- Carries a motor's terminal box on its round frame and leads three wires from one to the other.
- Datum: motor axis and the radial centreline of the wire hole.
- Frame: steel, 127 mm across, with a 12 mm hole on the centreline.
- Terminal box: flat underside, 80.3 mm from the axis, with a gasket pressed to 0.8 mm under it. Four M4 screws on a 42 mm square come from inside the box; their tips end 73.2 mm from the axis.
- The wires pass through the frame's hole in a rubber grommet.
- Load: the box and a pull on its conduit.
- Splashes and acid fumes.
- Needed: 6,000 a year.

A flat box has to stand 16.8 mm above a round frame, with a closed path for the wires. One drawn piece of 2 mm DC01 does this, welded to the frame and painted.

The top is a flat plate, 56 mm square, which backs the gasket all round. From its middle a neck 36 mm across is drawn down to the frame. The floor of the neck is curved to the frame's 63.5 mm radius, so it lies flat for welding, and has a 12 mm hole over the one in the frame.

A thread cut in 2 mm sheet would have fewer than three turns of M4. The plate therefore has four 5.4 mm holes for clinch nuts. These are pressed in from below before welding, so that the box's screws pull them tighter into the sheet.

CAD program (CadQuery, mm):

```python
"""Box seat.

The origin is the centre of the plate's top face, 79.5 mm from the motor axis.
Z points outward along the wire hole's centreline; X runs along the motor.
"""

import cadquery as cq

SEAT_NUT = (5.4, 0.9, 7.9, 2)
FRAME_R = 63.5
SEAT_R = 79.5
SEAT_W = 56
SEAT_T = 2
NECK_D = 36
BOX_PITCH = 42
LEAD_HOLE = 12


def seat_form(inset=0):
    """All that lies above the box seat's lower skin, or inset from it."""
    under, r = inset - SEAT_T, NECK_D / 2 - inset
    flare = 3 + inset
    frame = (
        cq.Workplane("YZ", origin=(0, 0, -SEAT_R))
        .circle(FRAME_R + inset)
        .extrude(SEAT_W / 2, both=True)
    )
    return (
        cq.Workplane("XZ")
        .moveTo(0, 10)
        .lineTo(SEAT_W, 10)
        .lineTo(SEAT_W, under)
        .lineTo(r + flare, under)
        .tangentArcPoint((r, under - flare), relative=False)
        .lineTo(r, -25)
        .lineTo(0, -25)
        .close()
        .revolve(360, (0, 0, 0), (0, 1, 0))
        .cut(frame)
        .faces("<Z")
        .edges()
        .fillet(5 - inset)
    )


seat = (
    cq.Workplane("XY")
    .rect(SEAT_W, SEAT_W)
    .extrude(-25)
    .edges("|Z")
    .fillet(5)
    .faces(">Z")
    .workplane()
    .hole(LEAD_HOLE)
    .rarray(BOX_PITCH, BOX_PITCH, 2, 2)
    .hole(SEAT_NUT[0])
    .intersect(seat_form())
    .cut(seat_form(SEAT_T))
)

result = seat
```
